- A flat resistor element needs both its connections at the cable end. This part brings the current back from the far end.
- Datum: the core's far end face on its middle plane; x toward the cable, z up.
- The ceramic core is 5 mm thick and 73 mm long. A bore of 5 x 1 mm, with round ends, runs through it at z = 0.
- The last run of the winding, 0.4 mm resistance wire, crosses above the core's top face at x = 3.9 and is spot-welded here.
- At the cable end the part passes a ceramic plug at x = 77 to 80, through a slot of 5 x 1 mm. The bare end of a 1.5 mm² copper core is welded onto it between the plug and x = 83.5, where that core's insulation begins.
- A second plug stands at x = -4, and an insulating wrap at z = 4.1.
- 1.2 A continuously, 11.8 A in pulses; about 300 °C.

Bare nickel 200 stands 300 °C and spot-welds to both resistance wire and copper. A ribbon of 4 x 0.5 mm passes the bore and the slot. Its 2 mm² carry 0.6 A/mm² continuously and 5.9 in a pulse.

The part keeps the ribbon's full width everywhere, so it is sheared without scrap, and slides fold the hook. From x = 83.5 it runs straight through the core, climbs the far end and lies back on the top face. The bends have an inside radius of one thickness. The climbing leg stands 0.5 mm off the ceramic and still leaves 3 mm to the far plug.

The tab ends at x = 4.9, 1 mm past the wire's centre, which gives the weld metal on both sides. The wire on top reaches z = 3.4 and stays 0.7 mm from the wrap.

The part in FreeCAD (millimetres):

```python
"""Return terminal."""

import FreeCAD as App
import Part
from FreeCAD import Vector

SEAL_L, WELD_X = 14, 10.5  # depths from the housing's cable end: to the plug's outer face, and to the ribbon's end
PLUG_T, PLUG_GAP, FORMER_L = 3, 4, 73  # the former is the ceramic core; a gap parts it from the plug at each end
FORMER_X = SEAL_L + PLUG_T + PLUG_GAP
FORMER_T = 5
TURNS = 84
WIRE_PITCH = 0.75
WINDING_X = (FORMER_L - (TURNS - 1) * WIRE_PITCH) / 2
WIRE_SPAN, WELD_EDGE = 1.5, 1  # from the last turn to its weld, and from there to the tab's end
START_X = WINDING_X - WIRE_SPAN
STRIP_T = 0.5
STRIP_W = 4
TAIL_L = FORMER_X - WELD_X


def terminal_tab(root):
    """A strip that comes from root, climbs the former's end at x = 0 and lies on its face."""
    x, z = -1.5 * STRIP_T, (FORMER_T + STRIP_T) / 2
    end = START_X + WELD_EDGE
    h = STRIP_T / 2
    outline = [
        (root, -h), (x - h, -h), (x - h, z + h), (end, z + h),
        (end, z - h), (x + h, z - h), (x + h, h), (root, h),
    ]
    points = [Vector(px, -STRIP_W / 2, pz) for px, pz in outline]
    section = Part.Face(Part.makePolygon(points + points[:1]))
    strip = section.extrude(Vector(0, STRIP_W, 0))

    # inside radii are one thickness, outside radii two
    inside = [e for e in strip.Edges
              if abs(e.CenterOfMass.y) < 0.01 and x < e.CenterOfMass.x < 0]
    strip = strip.makeFillet(STRIP_T, inside)
    outside = [e for e in strip.Edges
               if abs(e.CenterOfMass.y) < 0.01 and e.CenterOfMass.x < x]
    return strip.makeFillet(2 * STRIP_T, outside)


result = terminal_tab(FORMER_L + TAIL_L)
Part.show(result)
```
